- Four of these carry the removable sheet cover of a floor vehicle, about 25 kg, and set its height. 800 are needed a year.
- Datum: the top of a 30 × 30 mm steel post, with the cover's inner face 20 mm outboard of the post's centre.
- A 2 mm angle inside the cover comes down on the rail 24 mm above the datum. Its inside bend radius is 2 mm.
- The angle's upright leg lies against the cover. Cover and frame can differ in width, so 4 mm of play must stay between that leg and the rail.
- Two M5 cover screws enter 15 mm above the datum, one 37 mm to one side of the post's centre and one 65 mm to the other. Each goes into a bought levelling bush, M10 × 1 and 12 mm long, that the rail holds and that is run out to the cover.
- All four landing faces must be level with each other.

A landing face on top and a threaded wall at the side make an angle section, so I saw 25 × 25 × 5 mm steel angle to 118 mm. That leaves 8 mm beyond each bush's centre. One leg lies on the post and is welded there; the other stands up beside the cover.

As rolled, the upright leg's edge isn't true enough to set a height. I mill 1 mm off it, down to 24 mm, and the welding jig then holds the four milled tops level. The outer top edge gets a 2 mm chamfer. It leads the cover on, and it clears the angle's 2 mm bend when all the play is on one side.

The 5 mm leg gives the M10 × 1 bush five pitches. Run out by 8 mm, twice the nominal play, the bush still reaches 4 mm into the rail. The holes are tapped after welding, so heat doesn't spoil them.

CAD program (build123d, mm):

```python
"""Shell rail. The welding jig holds the four milled tops level. Its two bushes are run out to the shell, whatever the two weldments differ in width.

The origin is level with the post's top, at mid-length on the rail's outer face: 14 mm from the post's centre toward the farther screw, and 14 mm outboard of it.
Y points inboard and Z up. RAIL_X and SHELL_SCREW_X count from the vehicle's middle, RAIL_Z and SHELL_SCREW_Z from the floor.
"""

from build123d import *

SHELL_SCREW_X, SHELL_SCREW_Z = (128, 230), 266
RAIL_X, RAIL_LEG, RAIL_T, RAIL_STOCK, RAIL_LEAD = (120, 238), 25, 5, 1, 2  # angle 25 x 25 x 5; what is milled off its top, and its lead-in
RAIL_Z = 251
RAIL_BUSH_D = 10
RAIL_H = RAIL_LEG - RAIL_STOCK
RAIL_L = RAIL_X[1] - RAIL_X[0]
X, Y, Z = Vector(1, 0, 0), Vector(0, 1, 0), Vector(0, 0, 1)
UNDER = (Align.CENTER, Align.CENTER, Align.MAX)


def seat(at, way=Z, across=None):
    """The place at a point whose z axis points along way."""
    way = Vector(way)
    return Plane(at, x_dir=across or (Y if abs(way.X) > 0.9 else X), z_dir=way).location


def bore(places, d, depth):
    """Cuts a round hole down from each place."""
    with Locations(*places):
        Cylinder(d / 2, depth, align=UNDER, mode=Mode.SUBTRACT)


RAIL_HOLES = [seat((x - sum(RAIL_X) / 2, 0, SHELL_SCREW_Z - RAIL_Z), -Y) for x in SHELL_SCREW_X]

with BuildPart() as rail:
    with BuildSketch(Plane.YZ) as section:
        Polygon((0, 0), (RAIL_LEG, 0), (RAIL_LEG, RAIL_T), (RAIL_T, RAIL_T), (RAIL_T, RAIL_H), (0, RAIL_H), align=None)
        chamfer(section.vertices().sort_by_distance((0, RAIL_H, 0))[0], RAIL_LEAD)
    extrude(amount=RAIL_L / 2, both=True)
    bore(RAIL_HOLES, RAIL_BUSH_D, RAIL_T)

result = rail.part
```
